Three hydraulic cylinders each have a folded steel trough that shields the rod. It is fixed at the rod's end, and its free end travels along over the barrel, nearly touching it. When rubble hits the trough, the blow should pass to the barrel without steel striking steel.

- Trough: flat inside over a width of 87 mm. Two 5.5 mm holes, 68 mm apart, 12 mm from its free end, for M5 screws with nuts below.
- Its inner face runs 53 mm from the cylinder's axis in all three. The barrels' heads are 96, 86 and 75 mm in diameter, which leaves 5, 10 and 15.5 mm. Behind the heads, where the free end runs for most of the stroke, the barrels are 90, 80 and 75 mm.
- Normally there is no contact; travel is 70 mm/s, in grit and rain.
- One part for all three, if possible. 150 machines a year.

Three gaps, one part: a pad 4 mm thick can be stacked. One, two or three of them leave 1, 2 and 3.5 mm over the barrels' heads, and 4, 5 and 3.5 mm over the tubes behind them, close enough that the trough hardly bends before it is caught. That makes six a machine, 900 a year, all from one flat sheet.

Acetal is tough, slides on painted steel and doesn't swell in the wet. The outline is simple enough to cut by laser, so no mould is needed.

Each pad is 82 x 20 mm with 3 mm corners. It lies between the trough's bends with 2.5 mm to spare a side, and ends 2 mm short of the trough's edge. The screws sit 34 mm from the middle, where even the largest head has curved away to 19 mm below the trough, so their nuts stay clear of it. Only the pad's middle can touch.

The model, in FreeCAD:

```python
"""Guard pad, drawn in its place under the trough.

The origin lies between the trough's fixing screws at the rod's end; its free end is at y = -375, and z points up toward its inner face.
"""

import FreeCAD as App
import Part
from FreeCAD import Vector

CLEAR = {3: 3.4, 4: 4.5, 5: 5.5, 6: 6.6, 8: 9, 10: 11, 12: 13.5, 16: 17}
GUARD_L = 375
PAD_L, PAD_T, PAD_SCREW = 20, 4, 34  # acetal pads under the free end hand a blow on to the barrel

PAD_Y = 2 + PAD_L / 2 - GUARD_L
PAD_SCREWS = [(-PAD_SCREW, PAD_Y), (PAD_SCREW, PAD_Y)]


def make_guard_pad():
    half = PAD_SCREW + 7
    pad = Part.makeBox(2 * half, PAD_L, PAD_T, Vector(-half, PAD_Y - PAD_L / 2, 0))
    corners = [e for e in pad.Edges if abs(e.Vertexes[0].Z - e.Vertexes[-1].Z) > PAD_T / 2]
    pad = pad.makeFillet(3, corners)
    holes = [Part.makeCylinder(CLEAR[5] / 2, PAD_T + 2, Vector(x, y, -1)) for x, y in PAD_SCREWS]
    return pad.cut(holes)


result = make_guard_pad()
Part.show(result)
```
